Between a robot's body and its load deck lies a closing plate, which stays in place when the deck is lifted off. Datum: robot's middle, front −y.

The body's outline: nose 100 wide at y −180, flanks back at 45 degrees, blended with R100 into sides at x ±225, rear at y 275 with R50 corners. The plate passes up to 981 N from deck to frame. Its seats are two flanges, x ±87 to ±118, y −90 to 155; a rear flange, y 160 to 191; and a wall at y −163 to −160, x ±50, with 12 mm wide tabs at x ±36.

M6 deck screws pass at (±104, ±75) and (±165, 177). Rear lights hang from 3.5 mm screws at (±145, 255) and (±205, 195), a cable duct from 2.9 mm ones at (±18, −172). A 5 mm lead rises at the nose. Electronics underneath need access. 300 a year.

The load only squeezes this plate between deck and frame, so it can be thin: 2 mm of 5052, laser-cut flat and powder coated. No bend is needed.

Its outline follows the body. I cut five windows for access to the electronics: 150 × 180 and 110 × 80 mm in the middle, 70 × 140 at each side, and 240 × 56 at the rear. Together they also save nearly 0.4 kg. All of them keep off the flanges, so there is metal wherever the deck bears.

The plate has no screws of its own to the frame; the deck's six pass through 6.6 mm holes and clamp it. Until then, slots over the two tabs keep it in place with 1 mm of float each way, so that the screw holes can line up. A notch 14 mm wide in the nose passes the lead.

The part in FreeCAD (millimetres):

```python
"""Tower lid. x and y are from the robot's middle, heights from the floor: the plate lies at z 296 to 298."""

import FreeCAD as App
import Part
from FreeCAD import Vector

WIDTH, LENGTH, CORNER = 450, 550, 50
SKIN = 2
TOWER_Z = 296
NOSE_X = 50
NOSE_Y = -180
BLEND = 100
SHOULDER_Y = NOSE_Y + WIDTH / 2 - NOSE_X
DUCT_SCREWS = [(x, -172) for x in (-18, 18)]
LENS_SCREW = 30
LID_T = 2
DECK_SCREW_X, DECK_SCREW_Y = 104, 75
DECK_SCREWS = [(sx * DECK_SCREW_X, sy * DECK_SCREW_Y) for sx in (-1, 1) for sy in (-1, 1)]
REAR_SCREWS = [(-165, 177), (165, 177)]
FRAME_T = 3
BULKHEAD_Y = 160
LID_TENON_X, LID_TENON, LID_FLOAT = 36, 12, 1
CLEARANCE = {3: 3.4, 4: 4.5, 6: 6.6, 8: 9}
Z = Vector(0, 0, 1)
SIDES = (1, -1)  # left, right


def both_halves(half):
    """An outline that is symmetric about x = 0, from its right half."""
    return [*half, *[(-x, y) for x, y in reversed(half)]]


def upright_edges(plate):
    """The edges through the plate's thickness."""
    return [e for e in plate.Edges if abs(e.CenterOfMass.z - TOWER_Z - LID_T / 2) < 0.01]


def round_corners(plate, y, radius):
    """Round the plate's upright edges that lie at y."""
    return plate.makeFillet(radius, [e for e in upright_edges(plate) if abs(e.CenterOfMass.y - y) < 0.01])


def block(x, y, width, length, radius=0):
    """A cutter as thick as the lid, centred on x, y."""
    box = Part.makeBox(width, length, LID_T, Vector(x - width / 2, y - length / 2, TOWER_Z))
    return box.makeFillet(radius, upright_edges(box)) if radius else box


def circles(d, places):
    return [Part.makeCylinder(d / 2, LID_T, Vector(x, y, TOWER_Z)) for x, y in places]


def tower_plan():
    """The tower as seen from above, open to the rear."""
    half = [(NOSE_X, NOSE_Y), (WIDTH / 2, SHOULDER_Y), (WIDTH / 2, LENGTH / 2)]
    points = [Vector(x, y, TOWER_Z) for x, y in both_halves(half)]
    plan = Part.Face(Part.makePolygon(points + points[:1])).extrude(Z * LID_T)
    plan = round_corners(plan, SHOULDER_Y, BLEND)
    return round_corners(plan, NOSE_Y, 2 * SKIN)


def lead_notch(length, width):
    """An upright slot about the middle of the nose's edge, round at its inner end."""
    r = width / 2
    y = length / 2 - r
    start, end = Vector(-r, NOSE_Y + y, TOWER_Z), Vector(r, NOSE_Y + y, TOWER_Z)
    sides = Part.makePolygon([start, Vector(-r, NOSE_Y - y, TOWER_Z), Vector(r, NOSE_Y - y, TOWER_Z), end])
    arc = Part.Arc(end, Vector(0, NOSE_Y + y + r, TOWER_Z), start).toShape()
    return Part.Face(Part.Wire([*sides.Edges, arc])).extrude(Z * LID_T)


LENS_HOLES = [(-LENS_SCREW, LENS_SCREW), (LENS_SCREW, -LENS_SCREW)]
LENS_SCREWS = [(s * (WIDTH / 2 - CORNER + x), LENGTH / 2 - CORNER + y) for s in SIDES for x, y in LENS_HOLES]

lid = round_corners(tower_plan(), LENGTH / 2, CORNER)

# service windows, the lead's notch and slots for the bulkhead's tenons
cutters = [
    block(0, 55, 150, 180, 25),
    block(0, -95, 110, 80, 15),
    block(-168, 75, 70, 140, 15),
    block(168, 75, 70, 140, 15),
    block(0, 222, 240, 56, 15),
    lead_notch(28, 14),
]
for s in SIDES:
    cutters.append(block(s * LID_TENON_X, -BULKHEAD_Y - FRAME_T / 2, LID_TENON + 2 * LID_FLOAT, FRAME_T + 2 * LID_FLOAT))
for d, places in ((CLEARANCE[6], DECK_SCREWS + REAR_SCREWS), (4, LENS_SCREWS), (CLEARANCE[3], DUCT_SCREWS)):
    cutters.extend(circles(d, places))

result = lid.cut(cutters)
Part.show(result)
```
